- Holds the pilot's battery under a 75 g quadcopter, and is the foot that the craft stands on.
- Datum: the flat underside of the frame plate, at its centre; y runs fore and aft, sizes in mm.
- Fixed by two M2 screws from below at (±18.03, 0), heads 3.8 across. The plate offers a bar 14 wide in y between two windows.
- Two more screw heads at (0, ±18.03) reach 3.5 below the plate. The pack lies along y beneath them and must not touch them.
- Packs: soft pouches of 26 to 32 g, section 16 × 13 to 18 × 14, slid in and out by hand without straps or tools.
- In flight the pack pulls with up to 1.6 N. Landings are on grass, dust or hard floor, at 0 to 40 °C.
- 200 a year.

One holder has to grip packs that differ by 2 mm in width, so it stretches: a closed band of TPU, 80 Shore A, with walls of 1.1. Its room is 16.6 × 11.6, lower than any pack. By estimate, a 16 × 13 pack is held with about 7 N, against a pull of 1.6 N, and a 17 × 13 one with 15 N. An 18 × 14 pack takes about 30 N. The largest pack sets the grade: TPU of 90 Shore A is about twice as stiff and would take about 60 N there, which is too stiff for easy use.

A saddle comes down to 5.3 below the plate, which leaves 1.8 between the pack and the lowest screw heads. It is ramped at both ends so that the pouch slides in without catching.

Ears 1 thick run out to the two screws and taper round them. The band is 10 long and stands 18 below the plate.

The part is moulded. The saddle is hollowed from above by three cores, leaving 1.1 walls like the band's, so it has no thick lump to sink. One slide forms these cores and the screw holes.

The part in CadQuery (millimetres):

```python
"""Battery loop. Here z = 0 is the underside of its foot; the frame plate's underside, the brief's datum, is at z = 18."""

import math
import cadquery as cq

STACK_PITCH = 25.5  # whoop board pattern, M2, turned 45 degrees
STACK_R = STACK_PITCH / math.sqrt(2)
STACK_HOLE = 2.2
PLATE_Z = 18
# TPU of 80 Shore A, so that the wall stretches round an 18 x 14 pack with about 30 N
LOOP_W, LOOP_L, LOOP_WALL, EAR_T = 18.8, 10, 1.1, 1
LOOP_ROOT_R, LOOP_INNER_R, LOOP_FOOT_R, EAR_SHOULDER, EAR_R = 2.5, 1.5, 0.5, 17.8, 3.1
SADDLE_W, SADDLE_L, SADDLE_Z, SADDLE_CELLS = 13.4, 4, 12.7, 3  # keeps the pack 1.8 under the screw heads


def polar(r, angle):
    return cq.Vector(r * math.cos(math.radians(angle)), r * math.sin(math.radians(angle)))


def touch(centre, r, point, side):
    """Where a tangent from the point meets the circle."""
    way = point - centre
    return centre + polar(r, math.degrees(math.atan2(way.y, way.x) + side * math.acos(r / way.Length)))


def saddle_cores():
    """The hollows in the loop's saddle, open toward the plate."""
    pitch, floor, roof = (SADDLE_W - LOOP_WALL) / SADDLE_CELLS, SADDLE_Z + LOOP_WALL, PLATE_Z - EAR_T
    low, high = (SADDLE_L - LOOP_WALL) / 2, LOOP_L / 2 - 1.3 * LOOP_WALL
    core = (
        cq.Workplane("YZ")
        .polyline([(-low, floor), (low, floor), (high, roof), (high, PLATE_Z), (-high, PLATE_Z), (-high, roof)])
        .close()
        .extrude((pitch - LOOP_WALL) / 2, both=True)
    )
    return cq.Workplane().rarray(pitch, 1, SADDLE_CELLS, 1).eachpoint(lambda loc: core.val().moved(loc))


roof = PLATE_Z - EAR_T
ears = cq.Workplane(origin=(0, 0, roof)).box(
    2 * (STACK_R + EAR_R + 1), LOOP_L, EAR_T, centered=(True, True, False)
)
band = (
    cq.Workplane()
    .box(LOOP_W, LOOP_L, PLATE_Z, centered=(True, True, False))
    .union(ears)
    .edges("|Y")
    .filter(lambda e: abs(e.Center().x) < LOOP_W and e.Center().z > LOOP_WALL)
    .fillet(LOOP_ROOT_R)
    .edges("|Y and <Z")
    .fillet(LOOP_WALL)
)
room = (
    cq.Workplane(origin=(0, 0, LOOP_WALL))
    .box(LOOP_W - 2 * LOOP_WALL, LOOP_L, roof - LOOP_WALL, centered=(True, True, False))
    .edges("|Y and >Z")
    .fillet(LOOP_INNER_R)
    .edges("|Y and <Z")
    .fillet(LOOP_FOOT_R)
)
# saddle, with a ramp at each end
saddle = (
    cq.Workplane("YZ")
    .polyline([(-SADDLE_L / 2, SADDLE_Z), (SADDLE_L / 2, SADDLE_Z), (LOOP_L / 2, roof), (-LOOP_L / 2, roof)])
    .close()
    .extrude(SADDLE_W / 2, both=True)
)

shoulder, screw = cq.Vector(EAR_SHOULDER, LOOP_L / 2), cq.Vector(STACK_R, 0)
flank = touch(screw, EAR_R, shoulder, -1)
outline = (
    cq.Workplane()
    .moveTo(0, LOOP_L / 2)
    .lineTo(shoulder.x, shoulder.y)
    .lineTo(flank.x, flank.y)
    .threePointArc((STACK_R + EAR_R, 0), (flank.x, -flank.y))
    .lineTo(shoulder.x, -shoulder.y)
    .lineTo(0, -LOOP_L / 2)
    .mirrorY()
    .extrude(PLATE_Z)
)

loop = (
    band.cut(room)
    .union(saddle)
    .cut(saddle_cores())
    .intersect(outline)
    .faces(">Z")
    .workplane(origin=(0, 0, PLATE_Z))
    .rarray(2 * STACK_R, 1, 2, 1)
    .hole(STACK_HOLE)
)

result = loop
```
